- Lets the user hook a robot vacuum's dust bin with the fingertips and lift it out.
- Place: the bin lid's sunk pocket, 56 x 29 mm with 5 mm corners. Datum: the pocket's front edge and the lid's upper face.
- A ledge 1.5 mm wide runs round the pocket, 1.6 mm below the face. Below the ledge the pocket is 53 x 26 mm and 11.4 mm deep.
- Another lid closes above the bin, so nothing may stand above the face.
- At least 15 mm of the pocket's length stays open for fingers.
- The full bin weighs about 0.25 kg; allow a pull of 10 N.
- The lid is ABS. Make 200,000 a year.

A pull of 10 N over a 53 mm gap needs little material. The handle is a flat ABS plate of 55.8 x 11.9 x 1.6 mm, the same plastic as the lid so that the two can be welded.

It fills the front of the pocket flush with the lid's face and rests on the ledge at both ends and in front. Behind it 17 mm of the pocket stay open at the face, and 15.5 mm below the ledge. The fingers go in there and hook forward under the plate.

A rib 1.6 mm thick and 1.5 mm deep runs under the free edge. It gives the fingertips a hold and more than doubles the plate's stiffness. It is 52 mm long, so it drops between the ledges with 0.5 mm at each end. The pull lifts the plate off its ledge, so the weld carries all of it.

The model, in OpenSCAD:

```openscad
// Bin handle.
//
// x runs across from the pocket's middle, y forward, z up. The pocket's front edge lies at y = -19, the lid's upper face at z = 75.6.

$fn = 96;

BIN_TOP = 74;
BIN_WALL = 1.6;

BIN_GRIP = [0, -33.5];
BIN_GRIP_SIZE = [56, 29];
BIN_HANDLE_W = 12;

eps = 0.01;

module bin_grip(by) {
    r = 5 + by;
    translate(BIN_GRIP)
        offset(r) offset(delta = -r)
            square([BIN_GRIP_SIZE[0] + 2 * by, BIN_GRIP_SIZE[1] + 2 * by], center = true);
}

// Roofs the front of the lid's pocket; the fingertips hook under it.
module bin_handle() {
    front = BIN_GRIP[1] + BIN_GRIP_SIZE[1] / 2;
    lip = [BIN_GRIP_SIZE[0] - 4, 1.6, 1.5];

    translate([0, 0, BIN_TOP])
        linear_extrude(BIN_WALL)
            intersection() {
                bin_grip(-0.1);
                translate([-50, front - BIN_HANDLE_W])
                    square([100, BIN_HANDLE_W]);
            }

    translate([-lip[0] / 2, front - BIN_HANDLE_W, BIN_TOP - lip[2]])
        cube([lip[0], lip[1], lip[2] + eps]);
}

bin_handle();
```
